The front half of a warehouse robot's outer cover wraps the base, takes knocks from trolleys and comes off for service. Datum: midway between the drive wheels, on the floor; x right, y rear, z up, mm.

- It ends under a plate at z 240 and is flush with it: 480 wide, front at y -275, corners R135 about (±105, -140).
- A rear cover begins at y 35.25.
- Eight clips, welded inside, hold it. Four take M4 screws down through the plate, at (±80, -259) and (±224, 10). Four at the lower edge, at (±70, -259) and (±224, -102), have pegs that slide into the base plate from the front.
- Lower edge: 15 to 35 above the floor.
- Distance sensors: pairs of 16 mm cans, 26 apart. One pair faces forward at z 135. One faces out of each corner, 46 degrees forward of sideways, at z 141.
- Warning lamps behind each corner, from 10 to 66 degrees forward of sideways, at z 168, must show.
- Panel lamp: 16 barrel, at x 0, z 102.
- One person lifts it off. No forming tools can be bought.
- 150 a year.

One sheet runs round the front, so there is no seam where trolleys hit. The blank is about 980 mm long and 215 mm high. In 2 mm aluminium it weighs about 1.1 kg, easy to lift off, and the two rolled corners stiffen it. 5052-H32 takes rolling well, and R135 is wide enough for plain rolls.

All openings are cut in the flat. The front sensor holes are 16.5 mm. Those on the corners are 17 mm, since their place shifts a little as the sheet is rolled. Each lamp window is a 16 mm high slot with round ends, which leave no sharp corner for a crack to start from. There is also a 3 x 20 mm slot beside each corner pair.

The lower edge stands 25 mm up. The rear edge stops at y 34.75, for a 0.5 mm seam. The blank is too large for a tumbler, so its cut edges are brushed to 0.3 mm before rolling. The clips are welded on afterwards, all where the sheet is flat, so it needs no screw holes.

The part in FreeCAD (millimetres):

```python
"""Front shell. The origin lies midway between the drive wheels, level with the shell's lower edge, 25 above the floor."""

import FreeCAD as App
import Part
from FreeCAD import Vector
from math import cos, radians, sin

UP = Vector(0, 0, 1)
RIGHT = Vector(1, 0, 0)
REAR = Vector(0, 1, 0)
SIDES = (1, -1)
HALF_W, HALF_L = 240, 275
FRONT_R = 135
CORNER = (HALF_W - FRONT_R, FRONT_R - HALF_L)  # centre of the right front corner
STEP_Y = 35  # middle of the seam to the rear cover
SEAM = 0.5
SKIRT_Z, SHELL_T = 25, 2
MID_Z = 240
SHEET_EDGE = 0.3
LIGHT_Z = 168
LIGHT_H = 16
LIGHT_ANGLES = (-66, -10)
SONAR_Z, SONAR_ANGLE, SONAR_GAP, SONAR_D = 141, -46, 26, 16
VENT_ANGLE, VENT = -31, (3, 20)
FRONT_SONAR_Z, LAMP_Z = 135, 102
SONAR_SPREAD = 5.6  # degrees from the middle of a corner sonar to each can
SMALL_HOLE = 16.2


def polar(angle, radius, side=1):
    """A point about the centre of a front corner."""
    return side * (CORNER[0] + radius * cos(radians(angle))), CORNER[1] + radius * sin(radians(angle))


def on_corner(angle, radius, z, side=1):
    """A place on a front corner whose x faces outward."""
    turn = angle if side > 0 else 180 - angle
    return App.Placement(Vector(*polar(angle, radius, side), z), App.Rotation(UP, turn))


def outline(inset, end):
    """The edges of the U-shaped line that runs the given distance inside the outer face."""
    x, y, r = HALF_W - inset, inset - HALF_L, FRONT_R - inset
    cx, cy = CORNER
    return [
        Part.makeLine(Vector(-x, end, 0), Vector(-x, cy, 0)),
        Part.makeCircle(r, Vector(-cx, cy, 0), UP, 180, 270),
        Part.makeLine(Vector(-cx, y, 0), Vector(cx, y, 0)),
        Part.makeCircle(r, Vector(cx, cy, 0), UP, 270, 360),
        Part.makeLine(Vector(x, cy, 0), Vector(x, end, 0)),
    ]


def folded(t, end):
    """The section of the bent sheet."""
    outer, inner = outline(0, end), outline(t, end)
    right = Part.makeLine(Vector(HALF_W, end, 0), Vector(HALF_W - t, end, 0))
    left = Part.makeLine(Vector(t - HALF_W, end, 0), Vector(-HALF_W, end, 0))
    return Part.Face(Part.Wire(outer + [right] + inner[::-1] + [left]))


def bore(part, places, d, depth):
    """Holes that go inward from each place."""
    for place in places:
        hole = Part.makeCylinder(d / 2, depth, Vector(-depth, 0, 0), RIGHT)
        part = part.cut(hole.transformed(place.toMatrix()))
    return part


def break_sheet_edges(part, size):
    """Breaks the cut edges on both faces."""
    cut = []
    for edge in part.Edges:
        across = edge.Length < SHELL_T + 0.5  # runs through the sheet
        bend = edge.BoundBox.ZLength > 200 and edge.CenterOfMass.y < 0  # where a flat meets a corner
        if not across and not bend:
            cut.append(edge)
    return part.makeChamfer(size, cut)


def light_window(part, side):
    """The window of a light strip, the holes of a corner sonar and the slot beside them."""
    start, end = LIGHT_ANGLES
    band = Part.makeCylinder(FRONT_R + 5, LIGHT_H, Vector(0, 0, -LIGHT_H / 2), UP, end - start)
    place = on_corner(start if side > 0 else end, 0, LIGHT_Z - SKIRT_Z, side)
    part = part.cut(band.transformed(place.toMatrix()))
    part = bore(part, [on_corner(a, FRONT_R + 1, LIGHT_Z - SKIRT_Z, side) for a in LIGHT_ANGLES], LIGHT_H, 5)
    part = bore(part, [on_corner(SONAR_ANGLE + s * SONAR_SPREAD, FRONT_R + 1, SONAR_Z - SKIRT_Z, side) for s in SIDES], SONAR_D + 1, 5)
    vent = Part.makeBox(8, VENT[0], VENT[1], Vector(-4, -VENT[0] / 2, -VENT[1] / 2))
    place = on_corner(VENT_ANGLE, FRONT_R, SONAR_Z - SKIRT_Z - 3, side)
    return part.cut(vent.transformed(place.toMatrix()))


def make_front_shell(edge=SHEET_EDGE):
    end = STEP_Y - SEAM / 2
    part = folded(SHELL_T, end).extrude(UP * (MID_Z - SKIRT_Z))
    for side in SIDES:
        part = light_window(part, side)
    holes = [(s * SONAR_GAP / 2, FRONT_SONAR_Z, SONAR_D + 0.5) for s in SIDES] + [(0, LAMP_Z, SMALL_HOLE)]
    for x, z, d in holes:
        part = part.cut(Part.makeCylinder(d / 2, SHELL_T + 2, Vector(x, -HALF_L - 1, z - SKIRT_Z), REAR))
    return break_sheet_edges(part.Solids[0], edge)


result = make_front_shell()
Part.show(result)
```
